Background: a router's carriage runs along a closed steel girder, 4,260 mm long and 520 mm high, on two columns at 3,200 mm centres. The part wanted is the girder's bottom wall.

Requirements:
- It fits between a front and a back wall, each 15 mm thick, that stand 300 mm apart. The top wall is 15 mm thick too.
- With 5.5 kN at mid-span, the girder may sag by 0.05 mm.
- Most of the machine's cables rise from the left column into the girder through a 150 mm opening. Its centre is 1,600 mm left of the girder's middle and 117 mm behind the front wall's inner face.
- Foot plates for the columns are fixed beneath it.
- 40 a year, indoors.

As one of the box's two flanges, this wall does much for its weight. At 15 mm thick it lies 252.5 mm below the girder's middle and adds 300 x 15 x 252.5² = 2.9 x 10⁸ mm⁴, almost a third of the box's 9.25 x 10⁸. The girder then sags about 0.02 mm.

It is a single strip of S235, 4,260 x 300 mm, laser-cut and welded between the front and back walls. Nothing locates on it directly, so it stays as cut.

One 150 mm hole matches the column's opening. It takes half the width and leaves 42 mm of plate toward the front and 108 mm toward the back. That is acceptable here because the hole sits right over the column, where a load at mid-span causes little bending: even with the feet held rigid, the moment is 5,500 x 3,200 / 8 = 2.2 x 10⁶ N mm, which stresses the holed section by less than 1 MPa. The same hole at mid-span would weaken the flange where it is needed.

The model, in CadQuery:

```python
"""Bridge floor.

x = 0 is the girder's middle, y = 0 lies 83 mm in front of the front wall's inner face, with +y toward the back, and z = 0 is the underside.
"""

import cadquery as cq

BED = 3
THIN = 15
COLUMN_X = 1600
COLUMN_D = 400
CABLE_WAY = 150
BRIDGE_L = 4260
BRIDGE_INNER = 300
BAND_T = 65 + BED
BRIDGE_Y = (BAND_T + THIN, BAND_T + THIN + BRIDGE_INNER)  # inside the box

plate = (
    cq.Workplane("XY")
    .center(0, sum(BRIDGE_Y) / 2)
    .rect(BRIDGE_L, BRIDGE_INNER)
    .extrude(THIN)
)
cable_way = (
    cq.Workplane("XY")
    .moveTo(-COLUMN_X, COLUMN_D / 2)
    .circle(CABLE_WAY / 2)
    .extrude(THIN)
)

result = plate.cut(cable_way)
```
